The pressure gauge on a foot pump needs a clear cover, which also carries a pointer that the user sets by finger. Heights are from the dial's face.

- Dial: 45 mm across. The scale reaches a radius of 19 mm and must stay readable.
- Gauge hand: its hub stands 2 mm high, at the centre.
- Case: 47 mm bore. A bead narrows it to 45.4 mm at height 6.3; below that, its underside slopes at 45 degrees back to the full bore at height 5.5.
- The cover goes in from the front, past this bead. It must then hold the dial's rim down without rattling.
- Pointer: turns on a 2.8 mm pin at the centre, with a rubber ring of 4 mm bore and 1 mm cord under it. Its retaining head hangs 0.6 mm below the cover.
- Knocks, rain, -20 to 60 °C.
- 200,000 a year.

The cover must be clear and survive knocks in the cold, which points to polycarbonate rather than a brittle clear plastic.

I shape it as a shallow cap: a window 1.5 mm thick on a skirt that stands on the dial's rim. It is 46.8 mm across, and its top edge has a 0.7 mm chamfer to match the bead's slope. A cover 6.3 mm high just fills the space between dial and bead, but nothing presses it down: one moulded 0.05 mm short is loose by as much, and rattles. So I make the skirt 0.2 mm longer at its foot, and the cover 6.5 mm high. The bead then stays stretched by 0.2 mm a side and presses the cover onto the dial's rim. It still overlaps by 0.5 mm a side.

The skirt's inner face lies at about 21.5 mm radius, outside the scale. The window's underside is 5 mm above the dial, so the pointer's head clears the hand by 2.4 mm. A 3 mm hole takes the pin.

It is injection moulded. The gate sits on a flat 0.6 mm deep in the skirt, so its stub cannot jam in the bore. The flat costs the catch only 10.5 mm of its circumference.

The part in OpenSCAD (millimetres):

```openscad
// Lens. Its skirt stands on the dial's rim, and the case's bead snaps over its chamfered edge.
// z = 0 lies 8.7 mm below the dial's face.

$fn = 96;

DIAL_Z = 7.5;
DIAL_T = 1.2;
LENS_TOP = 15;
LENS_T = 1.5;
LENS_BEAD = 0.8;
LENS_PRELOAD = 0.2;  // the skirt is drawn this far into the dial; fitted, the lens sits higher by as much and keeps the bead stretched
MARKER_PIN = 3;
LENS_D = 46.8;
GATE_FLAT = 0.6;  // depth of the flat that keeps the gate's stub off the case's bore

eps = 0.01;
r = LENS_D / 2;
foot = DIAL_Z + DIAL_T - LENS_PRELOAD;
edge = LENS_BEAD - 0.1;

module lens() {
    rotate_extrude($fn = 192)
        // the inner corner of skirt and window
        offset(r = -0.5, $fn = 48) offset(delta = 0.5)
            polygon([
                [MARKER_PIN / 2, LENS_TOP],
                [r - edge, LENS_TOP],
                [r, LENS_TOP - edge],
                [r - 0.25, foot],
                [r - 1.7, foot],
                [r - 2, LENS_TOP - LENS_T],
                [MARKER_PIN / 2, LENS_TOP - LENS_T]
            ]);
}

// the gate's flat, under the case's bead
module gate() {
    bottom = foot - eps;
    draft = (LENS_TOP - bottom) * tan(0.6);
    rotate([90, 0, 0])
        linear_extrude(height = LENS_D, center = true)
            polygon([
                [r - GATE_FLAT, LENS_TOP],
                [r + GATE_FLAT, LENS_TOP],
                [r + GATE_FLAT, bottom],
                [r - GATE_FLAT - draft, bottom]
            ]);
}

difference() {
    lens();
    gate();
}
```
